- Drives a robot gearbox from the front end of a motor's shank.
- Datum: the shank's front face, 37 mm in diameter.
- Teeth: module 1.25, 17 teeth, 20°, over the full 19 mm ahead of the datum, right up to the face.
- Seat: a bore of 17.5 H6 in the shank, 35 mm deep.
- An M6 x 65 cap screw (head 10 x 6 mm) passes along the axis into a thread that starts 39 mm behind the datum. Nothing may stand ahead of the teeth.
- Two or three evenly spaced gears mesh with it: 60 N m at peak, reversing, so up to 2,820 N on each loaded tooth and no side load.
- Pitch circle true to the seat within 0.009 mm.
- Runs in gear oil at up to 4,500 rpm.
- Annual quantity: 3,000.

Teeth that end at a larger shoulder can't be hobbed in one piece with it. As a separate part, the pinion gets a journal below its root circle, and the hob runs out over that.

- **Journal:** 17.55 h5 against a root of 18.1 mm, and 30 mm long. Its interference is nominally 0.05 mm. The loosest fit leaves 0.031 mm, which holds an estimated 170 N m, nearly three times the peak.
- **Teeth:** bending at the root is 2,820/(19 x 1.25 x 0.30) = 396 MPa, so I choose 16MnCr5, case hardened. They are thinned by 0.08 mm for backlash.
- **Truth:** the journal is ground after hardening, with the part held at its pitch circle. The flanks stay as hardened, which saves gear grinding but may cost some noise.
- **Screw:** a 6.6 mm hole runs through, and a counterbore of 10.5 x 6.5 mm sinks the head.
- **Relief:** a rounded groove behind the teeth, 16.9 mm at its bottom, clears the grinding wheel. Torsion there is 65 MPa.

The part in CadQuery (millimetres):

```python
"""Pinion. Its origin lies in its tip, 19 mm ahead of the shank's front face, and z points back into the shank.

TIP_Z and SHOULDER_Z are stations along the motor; only the distance between them counts here.
"""

import math
import cadquery as cq

CLEAR = {4: 4.5, 5: 5.5, 6: 6.6, 8: 9}
TIP_Z = -110
SHOULDER_Z = -91
MODULE, PINION_TEETH, PINION_CHAMFER = 1.25, 17, 0.8
PINION_D = MODULE * (PINION_TEETH + 2)
PINION_BACKLASH = 0.08
JOURNAL_D, JOURNAL_L = 17.5, 30             # the pinion is a piece of its own, pressed into the shank by a journal that the hob runs out over
JOURNAL_RELIEF_R, JOURNAL_RELIEF = 1, 0.3
PINION_FACE = SHOULDER_Z - TIP_Z
PINION_L = PINION_FACE + JOURNAL_L
PINION_THREAD = 6
PINION_CBORE = (10.5, 6.5)
SHANK_PRESS = 0.05                          # on the journal's diameter; at its loosest, with friction 0.12, it holds 170 N m


def polar(r, angle):
    return (r * math.cos(math.radians(angle)), r * math.sin(math.radians(angle)))


def gear_outline(module, teeth, backlash=0.0):
    """Involute teeth of 20 degrees, the first on +x."""
    pitch_r = module * teeth / 2
    base_r, tip_r, root_r = pitch_r * math.cos(math.radians(20)), pitch_r + module, pitch_r - 1.25 * module

    def involute(r):
        angle = math.acos(min(base_r / r, 1))
        return math.tan(angle) - angle

    def half_angle(r):
        return math.degrees((module * math.pi / 2 - backlash) / (2 * pitch_r) + involute(pitch_r) - involute(r))

    mid_r, step = (base_r + tip_r) / 2, 360 / teeth
    root, base, mid, tip = (half_angle(r) for r in (root_r, base_r, mid_r, tip_r))
    outline = cq.Workplane("XY").moveTo(*polar(root_r, -root))
    for a in (k * step for k in range(teeth)):
        outline = (
            outline
            .lineTo(*polar(base_r, a - base))
            .threePointArc(polar(mid_r, a - mid), polar(tip_r, a - tip))
            .threePointArc(polar(tip_r, a), polar(tip_r, a + tip))
            .threePointArc(polar(mid_r, a + mid), polar(base_r, a + base))
            .lineTo(*polar(root_r, a + root))
            .threePointArc(polar(root_r, a + step / 2), polar(root_r, a + step - root))
        )
    return outline.close()


JOURNAL_FIT_D = JOURNAL_D + SHANK_PRESS
JOURNAL_NECK_D = JOURNAL_D - 2 * JOURNAL_RELIEF

bore_r, cbore_r = CLEAR[PINION_THREAD] / 2, PINION_CBORE[0] / 2
tip_r, journal_r, neck_r = PINION_D / 2, JOURNAL_FIT_D / 2, JOURNAL_NECK_D / 2
relief_r = neck_r + JOURNAL_RELIEF_R
relief_z = PINION_FACE + JOURNAL_RELIEF_R
relief_end = relief_z + math.sqrt(JOURNAL_RELIEF_R**2 - (relief_r - journal_r) ** 2)

blank = (
    cq.Workplane("XZ")
    .moveTo(bore_r, PINION_L)
    .lineTo(bore_r, PINION_CBORE[1])
    .lineTo(cbore_r, PINION_CBORE[1])
    .lineTo(cbore_r, 0)
    .lineTo(tip_r - PINION_CHAMFER, 0)
    .lineTo(tip_r, PINION_CHAMFER)
    .lineTo(tip_r, PINION_FACE)
    .lineTo(relief_r, PINION_FACE)
    .threePointArc((neck_r, relief_z), (journal_r, relief_end))
    .lineTo(journal_r, PINION_L - PINION_CHAMFER)
    .lineTo(journal_r - PINION_CHAMFER, PINION_L)
    .close()
    .revolve(360, (0, 0, 0), (0, 1, 0))
)
teeth = gear_outline(MODULE, PINION_TEETH, PINION_BACKLASH).extrude(PINION_L)

result = blank.intersect(teeth)
```
